Under the nose of a crop-spraying drone is an opening through which its pump is serviced. With x to the left, y aft and z up from the ground, the opening is 124 × 64 mm with 14 mm corners, centred on x = 0, y = 60. It is cut up to z = 176 only: in its two front corners the underside rises above that, and a strip of the pod's skin up to 4 mm wide stays. The cover must continue the pod's curved underside, which on the centreline falls from about z = 150 at the front edge to 125 at the rear.

Four M4 screws enter the pod from below at x = ±53.5, y = 52 and 76, against faces at z = 176. The pump weighs 0.33 kg and sits at z = 164 on two M4 screws at x = -25, y = 37 and 83; its foot reaches x = 16. It sees 2 g and 0.8 N m of motor torque. Leaked spray must run out. Volume is 40 a year.

Cover and pump bracket can be one piece, so the pump comes down with the hatch. The outside is doubly curved and the inside carries posts at several heights. Powder-printed PA12 makes that without a tool, and the outside is painted.

The skin is 1.6 mm thick with a 0.6 mm gap all round. Two 10 mm posts rise to z = 164 and take threaded inserts for the pump. Webs 2 mm thick, at x = -25 and 11, hold up its foot and stiffen the skin against the motor's torque.

Near the ends, four 12 mm posts meet the pod's faces at z = 176 with 10 mm lands. The screw heads sink into them and bear on 4 mm of nylon, so nothing stands out below. A 5 mm drain sits at y = 86, near the low rear edge.

The part in CadQuery (millimetres):

```python
"""Chin hatch. The pump comes down on it. It drains near its low rear edge."""

import math
import cadquery as cq

WALL = 1.6
CLEAR = {3: 3.4, 4: 4.5, 5: 5.5}  # ISO 273 medium
INSERT = {3: 6, 4: 6, 5: 8}  # lengths of the heat-set inserts, whose holes are d + 1
HATCH_PLAY = 0.6
POD_RIM = 252
BELLY = [(80, 305, 400, 16, 0, 0), (86, 240, 470, 39, 0, 0), (100, 170, 540, 67, 0, 0), (130, 82, 593, 104, -0.08, 4), (165, 22, 611, 132, -0.15, 22), (200, -18, 614, 149, -0.17, 45),
         (228, -31, 616, 155, -0.17, 62), (POD_RIM, -35, 618, 157, -0.17, 70)]
BEAK_W = 48
CHIN_HATCH, CHIN_HATCH_R, CHIN_HATCH_Z, CHIN_SCREW_X, CHIN_SCREW_Y, CHIN_SCREW_SEAT = (124, 64), 14, 176, 53.5, (52, 76), 4  # under the pump
PUMP_X = 26
PUMP_Y = 60
PUMP_SHELF = 164
PUMP_SCREW_X = -25
PUMP_HOLES = 46


def sin(degrees):
    return math.sin(math.radians(degrees))


def cos(degrees):
    return math.cos(math.radians(degrees))


def pegs(points, d, z0, z1):
    return cq.Workplane("XY", origin=(0, 0, z0)).pushPoints(points).circle(d / 2).extrude(z1 - z0)


def insert_holes(points, size, z):
    return pegs(points, size + 1, z - INSERT[size] - 1.5, z + 1)


def spline(points):
    return cq.Edge.makeSpline(points, periodic=True, parameters=list(range(len(points) + 1)))


def smooth(rows, count):
    """Rows at even steps, on curves that pass through the given ones and never overshoot them."""
    steps = [math.hypot(b[0] - a[0], max(abs(v - u) for u, v in zip(a[1:4], b[1:4]))) for a, b in zip(rows, rows[1:])]
    rates = [[(v - u) / h for u, v in zip(a, b)] for a, b, h in zip(rows, rows[1:], steps)]
    slopes = [rates[0], *([2 * p * q / (p + q) if p * q > 0 else 0 for p, q in zip(a, b)] for a, b in zip(rates, rates[1:])), rates[-1]]
    out = []
    for i in range(count):
        s, k = i * sum(steps) / (count - 1), 0
        while k < len(steps) - 1 and s > steps[k]:
            s, k = s - steps[k], k + 1
        t, h = s / steps[k], steps[k]
        out.append(tuple((1 + 2 * t) * (1 - t) ** 2 * a + t * (1 - t) ** 2 * h * p + t * t * (3 - 2 * t) * b + t * t * (t - 1) * h * q
                         for a, b, p, q in zip(rows[k], rows[k + 1], slopes[k], slopes[k + 1])))
    return out


def egg_point(row, turn):
    z, nose, tail, half, blunt, beak = row
    turn -= 14 * sin(2 * turn)
    x = half * sin(turn) * (1 + blunt * cos(turn)) / math.hypot(1, blunt)
    return cq.Vector(x, (nose + tail) / 2 - (tail - nose) / 2 * cos(turn) - (beak * math.exp(-(x / BEAK_W) ** 2) if cos(turn) > 0 else 0), z)


def stack(rows, count, inset=0, floor=False, roof=False):
    """A body along z through egg-shaped plans. With inset it is the room inside, which runs past an end that has no floor or roof."""
    rows, wires, turns = smooth(rows, count), [], range(0, 360, 12)
    for k, row in enumerate(rows):
        a, b = rows[max(k - 1, 0)], rows[min(k + 1, count - 1)]
        outs = [(egg_point(row, t + 0.5) - egg_point(row, t - 0.5)).cross(cq.Vector(0, 0, 1)).normalized() for t in turns]
        leans = [(egg_point(b, t) - egg_point(a, t)).dot(out) / (b[0] - a[0]) for t, out in zip(turns, outs)]
        lean = min(leans, key=abs) if min(leans) * max(leans) > 0 else 0
        ends = {0: inset if floor else -0.2 * inset, count - 1: -inset if roof else 0.2 * inset}
        rise = ends.get(k, inset * lean / math.hypot(1, lean))
        points = [egg_point(row, t) + out * (s * rise - inset * math.hypot(1, s)) + cq.Vector(0, 0, rise) for t, out, s in zip(turns, outs, leans)]
        wires.append(cq.Wire.assembleEdges([spline(points)]))
    return cq.Workplane(obj=cq.Solid.makeLoft(wires))


def belly(inset=0):
    return stack(BELLY, 22, inset, floor=True)


PUMP_SCREWS = [(PUMP_SCREW_X, PUMP_Y + way * PUMP_HOLES / 2) for way in (1, -1)]
CHIN_SCREWS = [(way * CHIN_SCREW_X, y) for y in CHIN_SCREW_Y for way in (1, -1)]


def chin_opening(play=0):
    return (
        cq.Workplane("XY", origin=(0, PUMP_Y, CHIN_HATCH_Z - play))
        .rect(*(size - 2 * play for size in CHIN_HATCH))
        .extrude(-80)
        .edges("|Z")
        .fillet(CHIN_HATCH_R - play)
    )


ribs = (
    cq.Workplane("XY", origin=(0, PUMP_Y, 0))
    .pushPoints([(PUMP_SCREW_X, 0), (PUMP_X - 15, 0)])
    .box(2, PUMP_HOLES, PUMP_SHELF, centered=(True, True, False))
)
room = (
    belly(WALL)
    .intersect(cq.Workplane("XY", origin=(0, PUMP_Y, 0)).box(140, 80, CHIN_HATCH_Z + 5, centered=(True, True, False)))
    .cut(pegs(CHIN_SCREWS, 12, CHIN_HATCH_Z - 60, CHIN_HATCH_Z + 1))
    .cut(pegs(PUMP_SCREWS, 10, PUMP_SHELF - 50, PUMP_SHELF))
    .cut(ribs)
)

hatch = (
    belly()
    .intersect(chin_opening(HATCH_PLAY))
    .cut(room)
    .union(pegs(CHIN_SCREWS, 10, CHIN_HATCH_Z - 2, CHIN_HATCH_Z))
    .cut(pegs(CHIN_SCREWS, CLEAR[4], CHIN_HATCH_Z - CHIN_SCREW_SEAT, CHIN_HATCH_Z + 1))
    .cut(pegs(CHIN_SCREWS, 8.4, CHIN_HATCH_Z - 60, CHIN_HATCH_Z - CHIN_SCREW_SEAT))
    .cut(insert_holes(PUMP_SCREWS, 4, PUMP_SHELF))
    .cut(pegs([(0, PUMP_Y + CHIN_HATCH[1] / 2 - 6)], 5, 100, 140))
)

result = hatch
```
